Inside the torso of a guide robot, this part holds the lower edges of the front and rear plastic shells at their distance from a central steel column, 38.1 mm square with 3 mm corners. From the column's axis and the part's underside, the front shell's two posts end at x ±35, y -68, z -20 mm, each with an M4 thread that can be reached only from behind; the rear shell's posts end at x ±35, y +68, z +20 mm and bring M4 screws from outside; and a cable trunk passes at y +42 mm in a rubber grommet for a 28 mm hole in 2 mm sheet. The shells need 1.3 mm of float each way at the front screws, a 90 N push on the chest puts 45 N on these two posts, and 500 robots are built a year.

One Z-shaped strip reaches both shells: 1.9 mm S235, 100 mm wide, laser cut and bent twice, then welded to the column and powder coated with it.

The front flange turns down and the rear one turns up. The space under the plate is therefore open from behind, and a driver passes beside the column to the front screws. Two flanges turned the same way would block it.

Both flanges are 30 mm high, with their outer faces at y ±68. The front holes are 6.6 mm, which gives an M4 screw its 1.3 mm of float. The rear holes are 5.4 mm and take self-clinching M4 nuts, because nobody can hold a nut there once the shell is on.

A load of 45 N acting 20 mm from the bend gives only 15 MPa. The column's opening is 38.4 mm square, close enough to weld. The 1.9 mm sheet also suits the grommet's groove.

The model, in build123d:

```python
"""Chest former."""

from build123d import *

def corners(w, h, at=(0, 0)):
    return [(at[0] + i * w / 2, at[1] + j * h / 2) for i in (-1, 1) for j in (-1, 1)]


GAUGE_14 = 1.9
CLINCH = {4: (5.4, 7.9, 2), 5: (6.4, 8.7, 2), 6: (8.7, 11, 4)}  # self-clinching nuts: hole, body, height
GROMMET_HOLE = 28
COLUMN = 38.1
COLUMN_R = 3
TRUNK_Y, FLANGE, FLANGE_HOLE, FLANGE_EDGE = 42, 30, 20, 12
CHEST_FORMER = (890, 100, 68, 0, 35, 0)
FLOAT_HOLE = 6.6
CUT = Mode.SUBTRACT


def holes(plane, points, d, depth=None):
    """What a drill takes out at these points: depth deep behind the plane, or right through."""
    plug = Solid.make_cylinder(d / 2, depth or 4000, Plane((0, 0, -(depth or 2000))))
    return [plane.location * Pos(*p) * plug for p in points]


def strip(plane, points, t, width, r=None):
    """Sheet of thickness t folded along this middle line, with an inside radius of r or t, width wide across the plane."""
    with BuildPart() as folded:
        with BuildSketch(plane):
            with BuildLine():
                FilletPolyline(*points, radius=(r or t) + t / 2)
            trace(line_width=t)
        extrude(amount=width / 2, both=True)
    return folded.part


def column_ways():
    """The openings in a former for the column and for the trunk's grommet."""
    with BuildSketch() as ways:
        RectangleRounded(COLUMN + 0.3, COLUMN + 0.3, COLUMN_R)
        with Locations((0, TRUNK_Y)):
            Circle(GROMMET_HOLE / 2)
    return ways.sketch


def former(z, width, reach, side_reach, post_x, post_y):
    """The front flange turns down and the rear one up, so that a driver reaches the front screws from behind."""
    t = GAUGE_14
    with BuildPart() as plate:
        add(strip(Plane.YZ, [(t / 2 - reach, -FLANGE), (t / 2 - reach, t / 2), (reach - t / 2, t / 2), (reach - t / 2, FLANGE)], t, width))
        if side_reach:
            x = side_reach - t / 2
            add(strip(Plane.XZ, [(-x, FLANGE), (-x, t / 2), (x, t / 2), (x, FLANGE)], t, 2 * (post_y + FLANGE_EDGE)))
            add(holes(Plane.YZ, [(-post_y, FLANGE_HOLE), (post_y, FLANGE_HOLE)], FLOAT_HOLE), mode=CUT)
            with BuildSketch():
                with GridLocations(1, reach + 50, 1, 2):
                    RectangleRounded(width - 50, reach - 90, 12)
                with GridLocations(side_reach + 60, 1, 2, 1):
                    RectangleRounded(side_reach - 100, 2 * post_y - 34, 12)
            extrude(amount=t, mode=CUT)
        extrude(column_ways(), t, mode=CUT)
        add(holes(Plane.XZ, corners(2 * post_x, 2 * FLANGE_HOLE)[0::2], FLOAT_HOLE), mode=CUT)
        add(holes(Plane.XZ, corners(2 * post_x, 2 * FLANGE_HOLE)[1::2], CLINCH[4][0]), mode=CUT)
    return plate.part


result = former(*CHEST_FORMER)
```
